A camera head must come off its mast for repair and go back facing the same way, plugging itself in. Design the plate at the top of the mast that receives it, 60 a year. The datum is the mast's axis on the plate's underside.

- Below: a sheet cap, flat over about 146 × 130 mm, and under it a block with M5 threads at (±32, ±22).
- Above: the head's flat base, 134 × 112 × 8 mm, with holes for M6 × 14 screws at (±60, ±32) and reamed 4.05 mm holes at (−42, 0) and (42, 8). Nothing may stand up under it except locating pins.
- In the middle: an electric socket, 16 mm in diameter, with a 5.9 mm wide lug reaching to radius 14.45 toward +x. It must be clocked to the head.

The plate carries 15.5 kg, and the lift may push with 600 N. Indoor use, some dripping water.

Everything that positions the head is cut in one set-up in one 6061 plate, 146 × 128 × 8 mm, so socket and pins stay true to each other.

Two 4 mm dowels press into holes of 3.98 mm. One stands 8 mm off the centre line, so the head fits one way round only. The socket sits in a 16.1 mm hole with a keyway for its lug, which clocks it to the dowels.

The plate's own M5 screws are countersunk, so the base lies flat on top. The head's M6 screws reach 6 mm into threads in the plate.

For strength, suppose the cap gave no support. Half of 600 N acts 28 mm outside the M5 screws: 8,400 N·mm. Across those screws about 105 mm of width remains, or 1,120 mm³, so the stress is 7.5 MPa. The 8 mm is there for the threads, the dowels and the countersinks, not for bending. It is painted after milling, with the threads, the dowel holes and the socket's hole and keyway masked: the socket has only 0.05 mm of play a side, which a coat of paint would fill.

The part in build123d (millimetres):

```python
"""Top plate."""

from build123d import *

SIDES = (-1, 1)
CLEAR = {2.5: 2.9, 3: 3.4, 4: 4.5, 5: 5.5, 6: 6.6, 8: 9}  # ISO 273 clearance holes


def corners(x, y):
    return [(i * x, j * y) for i in SIDES for j in SIDES]


PRESS = 0.02
DOWEL_D = 4
CAP_SCREWS = corners(32, 22)
TOP_PLATE = (146, 128, 8)
HEAD_DOWELS = [(-42, 0), (42, 8)]
HEAD_SOCKET = (16, 22)
CLOCK_W = 6
CLOCK_R = 14.5
HEAD_BOLTS = corners(60, 32)


def sink(d, depth):
    """A flat-bottomed hole at the current locations."""
    Cylinder(d / 2, depth, align=(Align.CENTER, Align.CENTER, Align.MAX), mode=Mode.SUBTRACT)


def countersunk(size, depth):
    """A clearance hole for an ISO 10642 screw at the current locations."""
    sink(CLEAR[size], depth)
    Cone(size / 2, 1.12 * size, 0.62 * size, align=(Align.CENTER, Align.CENTER, Align.MAX), mode=Mode.SUBTRACT)


def clock_key(play=0):
    """A keyway toward +x, or with play the lug that lies in it."""
    with BuildSketch() as key:
        SlotCenterPoint((CLOCK_R / 2, 0), (CLOCK_R - CLOCK_W / 2, 0), CLOCK_W - 2 * play)
    return key.sketch


with BuildPart() as plate:
    with BuildSketch():
        RectangleRounded(*TOP_PLATE[:2], 8)
        Circle(HEAD_SOCKET[0] / 2 + 0.05, mode=Mode.SUBTRACT)
        add(clock_key(), mode=Mode.SUBTRACT)
        with Locations(*HEAD_BOLTS):
            Circle(3, mode=Mode.SUBTRACT)
        with Locations(*HEAD_DOWELS):
            Circle((DOWEL_D - PRESS) / 2, mode=Mode.SUBTRACT)
    extrude(amount=TOP_PLATE[2])
    with Locations(*[(x, y, TOP_PLATE[2]) for x, y in CAP_SCREWS]):
        countersunk(5, TOP_PLATE[2])

result = plate.part
```
